This shaft brings the power feed from the gear room in the milling machine's knee to the saddle, which travels along it.

Depths are from the knee's front face. Two ball bearings, 20 mm bore and 14 mm wide, sit at 6 to 20 and at 712 to 726. A wheel of 32 teeth, module 2, is fixed on the shaft at 73 to 87 and drives it with up to 44.4 N m, at 304 rpm. A second wheel slides with the saddle and takes the torque off anywhere between 192 and 496; its sleeve reaches 81 mm further back. It runs in a bracket of its own, which carries its side forces. At 158 to 178 the shaft passes a 26 mm hole in a partition. It is pushed in from the front, through the fixed wheel, which is too large for the front wall's 47 mm bore and already lies in the gear room.

One turn moves the table 4.5 mm, so twist matters. Oil is only dripped on the rear part. Build rate: 200 a year.

One splined length runs from bearing to bearing: six straight splines, 21 mm inside and 25 mm outside. The fixed wheel grips its front end and the sliding one runs on the rest, which is 0.05 mm smaller. At 25 mm it still passes the partition's hole. Both ends are turned to 20 mm journals, and the spline's ends are the shoulders for the bearings.

The fixed wheel's bore is 0.02 mm tight. With a spline of one size, 625 mm of the length on which the other wheel runs would be forced through it. From 87 mm back the spline is therefore 0.05 mm smaller in core, outside diameter and tooth width, so that the fixed wheel passes it with 0.03 mm of play and is pressed on over its own 14 mm only. The sliding wheel gains 0.05 mm of play at the flanks. That is 0.25 degrees, or 0.003 mm at the table when the feed reverses.

The fixed wheel's teeth push with 44.4 N m / 32 mm = 1.39 kN, or 1.48 kN along the line of pressure. At 67 mm from the front bearing's middle this bends the shaft with 89 N m, which is 98 MPa on the 21 mm core. Torsion adds 24 MPa.

Over the longest 409 mm between the wheels' middles the shaft twists by 0.7 degrees at full torque. That moves the table by 0.009 mm.

The shaft is slender, 719.5 mm long, and the splines must resist wear with little oil. I take 42CrMo4 and nitride it, which distorts it less than quenching, then grind the journals.

CAD program (build123d, mm):

```python
"""Table shaft. z = 0 is the knee's front face and z points out of it, so a depth of 20 is z = -20."""

import math
from build123d import *

UP = (0, 0, 1)
CUT = Mode.SUBTRACT
HERE = Location()


def up(z, flip=False):
    """A step along a seat's axis; flip turns the piece over."""
    return Pos(0, 0, z) * Rot(180 * flip, 0, 0)


def polar(radius, angle):
    return radius * math.cos(math.radians(angle)), radius * math.sin(math.radians(angle))


FEED_SPLINE = (21, 25, 5)
SPLINE_PLAY = 0.12
SPLINE_CHAMFER = 0.5
SPLINE_END = -726
SELECT_DEPTH = -87  # the fixed wheel's rear face
RUN = 0.05  # the spline behind it is so much smaller


def outline(points):
    """A sketch through the corners (u, v) or (u, v, radius)."""
    corners, path = [Vector(p[0], p[1]) for p in points], []
    for k, (point, here) in enumerate(zip(points, corners)):
        if len(point) < 3:
            path.append((here,))
            continue
        before, after = (corners[k - 1] - here).normalized(), (corners[(k + 1) % len(corners)] - here).normalized()
        half = math.acos(before.dot(after)) / 2
        leg = point[2] / math.tan(half)
        path.append((here + before * leg, here + (before + after).normalized() * (point[2] / math.sin(half) - point[2]), here + after * leg))
    return joined(path)


def joined(path):
    """A face bounded by corners and three-point arcs, with straight lines between them."""
    edges = []
    for this, following in zip(path, path[1:] + path[:1]):
        if len(this) == 3:
            edges.append(Edge.make_three_point_arc(*this))
        if (Vector(this[-1]) - Vector(following[0])).length > 1e-5:
            edges.append(Edge.make_line(this[-1], following[0]))
    return Face(Wire(edges))


def pattern(solid, seats, mode):
    add([solid.moved(seat) for seat in (seats if isinstance(seats, list) else [seats])], mode=mode)


def turned(points, seats=HERE, mode=Mode.ADD):
    """A profile (radius, z) revolved about each seat's axis."""
    pattern(Solid.revolve(outline(points).moved(Plane.XZ.location), 360, Axis.Z), seats, mode)


def stepped(start, *steps, hole=0, edge=0.5, seats=HERE, mode=Mode.ADD):
    """A shaft or bore from start, in steps of (diameter, up to z); a shaft is chamfered at both ends."""
    edge, points, z = edge * (mode != CUT), [], start
    for d, end in steps:
        points, z = points + [(d / 2, z), (d / 2, end)], end
    if edge:
        points = [(points[0][0] - edge, start), (points[0][0], start + edge), *points[1:-1], (points[-1][0], z - edge), (points[-1][0] - edge, z)]
    r, lead_in = hole / 2, edge * (hole > 0)
    turned([(r + lead_in, start), *points, (r + lead_in, z), *([(r, z - lead_in), (r, start + lead_in)] if lead_in else [])], seats, mode)


def spline(size, z0, z1, fit=0, mode=Mode.ADD):
    """Six straight-sided splines, centred on the minor diameter. A hub's lands are chamfered, and one that slides has more play at tips and flanks."""
    play, edge = SPLINE_PLAY if fit > 0 else fit, SPLINE_CHAMFER * (mode == CUT)
    minor, major, half = ((s + more) / 2 for s, more in zip(size, (fit, play, play)))
    tip, foot, root = (math.degrees(math.asin(v / r)) for v, r in ((half, major), (half, minor + edge), (half + edge, minor)))
    path = []
    for a in range(0, 360, 60):
        crest, land = tuple(polar(major, a + b) for b in (-tip, 0, tip)), tuple(polar(minor, a + b) for b in (root, 30, 60 - root))
        path += [crest, (polar(minor + edge, a + foot),), land, (polar(minor + edge, a + 60 - foot),)] if edge else [crest, land]
    extrude(joined(path).moved(up(z0)), z1 - z0, dir=UP, mode=mode)


end = SPLINE_END

with BuildPart() as shaft:
    stepped(end, (20, -6.5))
    spline(FEED_SPLINE, SELECT_DEPTH, -20)
    spline(FEED_SPLINE, end + 14, SELECT_DEPTH, -RUN)  # passes the fixed wheel loose

result = shaft.part
```
